One ring a year, to hold a pair of ball bearings in the forearm joint of a robot. Take the end face of the bearing housing as datum. The housing is 52 mm across and has four M2.5 threads on a 44 mm circle.

The outer bearing ring is 37 mm across outside and lies 1 mm below the datum. It must be clamped without play, even with normal tolerances. The inner ring and its shaft turn, and measure up to 29 mm across. A turning flange passes 5 mm above the datum, and nothing but the stop pin may touch it. That pin is 3 mm thick, sits in the housing at a 22 mm radius, midway between two of the four evenly spaced threads, and stands up through your part. The joint carries 6 N m of bending. Dry, indoors.

The ring has to press on the bearing and on nothing else. I turn it from 6061 with a lip of 36.8 mm that enters the housing's bore and lands on the outer ring. The lip is 1.3 mm long where the bearing lies 1 mm deep, so the flange stays 0.3 mm off the housing and all the screw force goes into the bearing.

The bore is 32 mm, which keeps 1.5 mm from the turning parts and leaves a lip 2.4 mm thick to press on the bearing. Outside it matches the housing at 52 mm. The top lies 4 mm above the datum, 1 mm short of the turning flange, so the four M2.5 heads are sunk 2 mm. A 3.02 mm hole lets the stop pin through and supports it near its loaded end. Anodised.

The model, in build123d:

```python
"""Twist retainer. z points out of the housing, whose end face, the brief's datum, lies at z = 35."""

from math import cos, radians, sin
from types import SimpleNamespace
from build123d import *

TUBE_D = 46
TWIST_STOP_R = 22
WRIST_STOP_D = 3
SMALL = SimpleNamespace(  # strain wave size 11
    od=52, length=35, seat=20, bearing=(25, 37, 7), retainer=4, retainer_pcd=44, retainer_m=2.5,
    spline_d=40, spline_w=5, pilot_d=31, pilot_h=2, spline_pcd=35, spline_n=8, spline_m=2.5, spline_sink=2.8, spline_l=16,
    cup_d=28, cup_top=12, hub_d=18, hub_from=11, hub_to=14, hub_bore=6, hub_pcd=12, hub_n=6, hub_m=3, hub_l=14,
    face=45, flange_d=TUBE_D, flange_t=5, out_pcd=34, out_m=3, out_l=10, out_floor=5.5, out_pilot=16, dowel=3,
    wall=13, relief=6.5, motor_d=26, motor_pilot=12, motor_pcd=19, motor_m=2, motor_sink=2.2, motor_l=8,
    shaft=4, tail=3, wave_d=12, wave_top=7, wave_screw=(3, 4), encoder=(22, 9, 17), cam_root=10, cam_home=15,
    clock=2.5, clock_l=12, clock_in=4, cam_dowel=(9.5, 120, 8), brake=(26, 10, 21), brake_disc=(14, 1, 4), brake_m=2, brake_l=12, brake_sink=2.2,
    motor_socket=90, brake_socket=90)
NIP = 0.3  # the ring's flange stands off the housing, so that its screws clamp the bearings' outer rings
THREAD = {2: (0.4, 2.4, 4.2), 2.5: (0.45, 2.9, 5), 3: (0.5, 3.4, 6), 4: (0.7, 4.5, 8), 5: (0.8, 5.5, 9.5), 6: (1, 6.6, 11), 8: (1.25, 9, 15)}
UP = (0, 0, 1)
REAR = (1, 0, 0)
FAR = (0, 1, 0)
BELOW = (Align.CENTER, Align.CENTER, Align.MAX)
CUT = Mode.SUBTRACT


def spot(x, y, z, way=UP, along=None):
    """A place on a face; its z axis points out of the material."""
    return Plane((x, y, z), x_dir=along or (FAR if abs(way[0]) > 0.9 else Vector(REAR) - Vector(way) * way[0]), z_dir=way).location


def circle(pcd, count, z, way=UP, start=0):
    turns = [radians(start + 360 * k / count) for k in range(count)]
    return [spot(pcd / 2 * cos(a), pcd / 2 * sin(a), z, way) for a in turns]


def drill(spots, d, depth):
    with Locations(*spots):
        Cylinder(d / 2, depth, align=BELOW, mode=CUT)


def clear(spots, m, depth, sink=0):
    """Clearance holes for a screw, counterbored by sink."""
    drill(spots, THREAD[m][1], depth)
    if sink:
        drill(spots, THREAD[m][2], sink)


def turned(*corners, mode=Mode.ADD):
    """A section of (diameter, z) corners, revolved about z; a corner's third number is its chamfer."""
    points, section = [Vector(c[0] / 2, c[1]) for c in corners], []
    for k, (c, p) in enumerate(zip(corners, points)):
        beside = (points[k - 1], points[(k + 1) % len(points)])
        section += [p + (q - p).normalized() * c[2] for q in beside] if len(c) > 2 else [p]
    with BuildSketch(mode=Mode.PRIVATE) as outline:
        Polygon(*section, align=None)
    revolve(Plane.XZ * outline.sketch_local, Axis.Z, mode=mode)


def retainer_holes(j, z):
    return circle(j.retainer_pcd, 4, z, UP, 45)


j = SMALL

low, top, inner, outer = j.seat + 2 * j.bearing[2], j.length + j.retainer, j.bearing[1] - 5, j.bearing[1] - 0.2
with BuildPart() as part:
    turned((inner, low), (outer, low, 0.3), (outer, j.length + NIP), (j.od, j.length + NIP, 0.5), (j.od, top, 0.5), (inner, top, 0.3))
    clear(retainer_holes(j, top), j.retainer_m, j.retainer, 2)
    if j is SMALL:
        drill([spot(-TWIST_STOP_R, 0, top)], WRIST_STOP_D + 0.02, j.retainer)

result = part.part
```
